This housing carries the output shaft of a track drive where it leaves the hull of a firefighting robot.

Distances run outward from the hull wall's outer face. The wall is 6 mm thick with a 92.3 mm hole. Behind it sits the reducer, with six M10 threads on a 120 mm circle; housing and reducer share those screws and must be in line. The reducer has a flat face without a centring bore, and its 35 mm hollow shaft takes the inner end of the drive's shaft. The 40 mm shaft has two 40 × 80 × 18 mm bearings, at 2 to 20 and 34 to 52 mm, separated by a collar on the shaft and a loose ring. A 40 × 62 × 7 mm lip seal goes outside them. The sprocket's hub begins at 66 mm, and the track passes 107 mm from the axis.

Belt pull on the sprocket reaches 3.2 kN at 102 mm. Water jets and mud hit the outside. 120 needed each year.

Alignment comes first: a 92 mm pilot in the wall's hole, the flange face and the 80 mm bearing bore are all turned in one chucking. The pilot centres the housing in the wall only, as it ends flush with the wall's inner face. The shaft lines up the reducer: it is slid into the hollow shaft while the reducer is still loose, and the six screws, with 1 mm of play in their 11 mm holes, are tightened afterwards. Mild steel S235 is enough, since the ring is stiff, and zinc plating protects it.

Belt pull puts 3.2 × 91/32 = 9.1 kN on the outer bearing. The 98 mm body leaves 9 mm of wall round it. The moment at the wall, 326 N m, adds about 1.8 kN to the most loaded of six M10 screws. They pass through a 12 mm flange, 144 mm across, and on into the reducer.

Bearings go in from the hull side against a shoulder at 52 mm. A circlip groove behind the inner one keeps them there, so the outside needs no separate cover.

The seal's 62 mm seat lies in the nose, with a 70 mm relief behind it. The nose ends at 62 mm, 4 mm short of the hub.

CAD program (build123d, mm):

```python
"""Bearing housing."""

import math
from build123d import *

CLEAR = {3: 3.4, 4: 4.5, 5: 5.5, 6: 6.6, 8: 9, 10: 11, 12: 12.5, 16: 16.5}
WALL_T = 6
DRIVE_PILOT, DRIVE_PCD, DRIVE_FLANGE_T = 92, 120, 12
DRIVE_BEARINGS = (2, 34)  # where the two 6208 begin, from the wall


def outline(points, plane=Plane.XY):
    """A face through (x, y) corners; a third number rounds that corner or, if negative, chamfers it."""
    spots, corners = [Vector(*p[:2]) for p in points], []
    for k, (spot, point) in enumerate(zip(spots, points)):
        size = point[2] if len(point) > 2 else 0
        back, on = (spots[k - 1] - spot).normalized(), (spots[(k + 1) % len(spots)] - spot).normalized()
        angle = math.radians(back.get_angle(on)) / 2
        if size > 0:
            corners.append([spot + back * size / math.tan(angle), spot + (back + on).normalized() * size * (1 / math.sin(angle) - 1), spot + on * size / math.tan(angle)])
        else:
            corners.append([spot - back * size, spot - on * size] if size else [spot])
    edges = []
    for corner, following in zip(corners, corners[1:] + corners[:1]):
        if len(corner) > 1:
            edges.append((Edge.make_three_point_arc if len(corner) == 3 else Edge.make_line)(*corner))
        if (following[0] - corner[-1]).length > 1e-6:
            edges.append(Edge.make_line(corner[-1], following[0]))
    return plane * Face(Wire(edges))


def half(points):
    """Half section of a round piece, as (diameter, z) corners."""
    return outline([(p[0] / 2, *p[1:]) for p in points], Plane.XZ)


def ring(bore, outside, start, end, edge=0):
    return half([(bore, start, -edge * bool(bore)), (outside, start, -edge), (outside, end, -edge), (bore, end, -edge * bool(bore))])


def polar(radius, angle):
    return radius * math.cos(math.radians(angle)), radius * math.sin(math.radians(angle))


def circle(diameter, count, start=0):
    return [polar(diameter / 2, start + 360 * k / count) for k in range(count)]


DRIVE_BOLTS = circle(DRIVE_PCD, 6, 30)

seat = DRIVE_BEARINGS[1] + 18
with BuildPart() as housing:
    revolve(half([(80, -WALL_T, -1), (DRIVE_PILOT, -WALL_T, -0.5), (DRIVE_PILOT, 0), (144, 0), (144, DRIVE_FLANGE_T, -1), (98, DRIVE_FLANGE_T), (98, seat + 10, -3), (62, seat + 10, -1),
                  (62, seat + 2), (70, seat + 2), (70, seat), (80, seat)]), Axis.Z)  # two 6208 and a 40 x 62 x 7 seal
    revolve(ring(79, 83.5, DRIVE_BEARINGS[0] - 2.65, DRIVE_BEARINGS[0]), Axis.Z, mode=Mode.SUBTRACT)  # DIN 472 groove
    with Locations(*DRIVE_BOLTS):
        Hole(CLEAR[10] / 2)

result = housing.part
```
